- Closes the gear room in a welding robot's wrist, keeps its grease in and dust out. 400 a year.
- Datum: the wrist's tilt axis on the housing's face; x forward, z up.
- Housing's outer edge: arcs of 37 mm radius about (34, ±28), 60 about (-110, ±5) and 40 about (-194, 0), joined by tangents.
- Gear room: 54.5 mm radius about the datum, narrowing to 28 about (-190, 0).
- M4 threads at (56, ±46), (-28, ±59), (-110, ±56) and (-202, ±33).
- A rubber gasket, 0.8 mm when squeezed, lies between. Screw heads on the gears come flush with the housing's face.
- Fresh grease must go in at one end and push the old out at the other, with the cover on. The plugs are M6 × 1, with a thread 5 mm long.

Nothing inside stands past the housing's face, and the gasket adds 0.8 mm of room, so the cover can be quite flat. A laser-cut plate of 5052 aluminium is the cheapest way to make that. It follows the housing's edge, 305 mm long and 130 wide, so no step catches dust.

Two things set the thickness of 6 mm. The grease plugs have 5 mm of thread, which the plate holds without welded bosses. And the M4 screws are up to 95 mm apart, where thin sheet would bow between them and let the gasket leak.

The plug threads lie on the centre line at x = -208 and x = 42. Each opens into one end of the gear room, so new grease has to pass all the gears before it reaches the outlet. Eight 4.5 mm holes take the screws. The edges are broken and the plate is painted.

CAD program (CadQuery, mm):

```python
"""Gear cover, drawn as if without its gasket. The brief's datum lies at x = 1800, y = -92, z = 0; the outer face looks to -Y."""

import math
import cadquery as cq

CLEARANCE = {3: 3.4, 4: 4.5, 5: 5.5, 6: 6.6, 8: 9, 10: 11, 12: 13.5, 16: 17.5, 20: 22}


def polar(radius, angle, centre):
    return centre[0] + radius * math.cos(math.radians(angle)), centre[1] + radius * math.sin(math.radians(angle))


def both_v(half):
    return half + [(u, -v) for u, v in half[::-1] if v]


GEAR_FACE = -92
GEAR_COVER = 6
GEAR_CHEEK = [(1834, 28, 37), (1690, 5, 60), (1606, 0, 40)]  # (u, v, radius), mirrored in v
GEAR_COVER_BOLTS = both_v([(1856, 46), (1772, 59), (1690, 56), (1598, 33)])
J5_PLUGS = [(1592, 0), (1842, 0)]  # grease

(u1, v1, r1), (u2, v2, r2), (u3, v3, r3) = GEAR_CHEEK

# Direction of the normal to the sloping tangent between the last two circles
slope = 360 + math.degrees(math.atan2(v3 - v2, u3 - u2) - math.acos((r2 - r3) / math.hypot(u3 - u2, v3 - v2)))
side_mid = polar(r2, (90 + slope) / 2, (u2, v2))
side_end = polar(r2, slope, (u2, v2))
nose = polar(r3, slope, (u3, v3))
corner_mid = polar(r1, 45, (u1, v1))

result = (
    cq.Workplane("XZ", origin=(0, GEAR_FACE, 0))
    .moveTo(u1 + r1, -v1)
    .lineTo(u1 + r1, v1)
    .threePointArc(corner_mid, (u1, v1 + r1))
    .lineTo(u2, v2 + r2)
    .threePointArc(side_mid, side_end)
    .lineTo(*nose)
    .threePointArc((u3 - r3, v3), (nose[0], -nose[1]))
    .lineTo(side_end[0], -side_end[1])
    .threePointArc((side_mid[0], -side_mid[1]), (u2, -v2 - r2))
    .lineTo(u1, -v1 - r1)
    .threePointArc((corner_mid[0], -corner_mid[1]), (u1 + r1, -v1))
    .close()
    .extrude(GEAR_COVER)
    .pushPoints(GEAR_COVER_BOLTS)
    .circle(CLEARANCE[4] / 2)
    .cutThruAll()
    .pushPoints(J5_PLUGS)
    .circle(6 / 2)
    .cutThruAll()
)
```
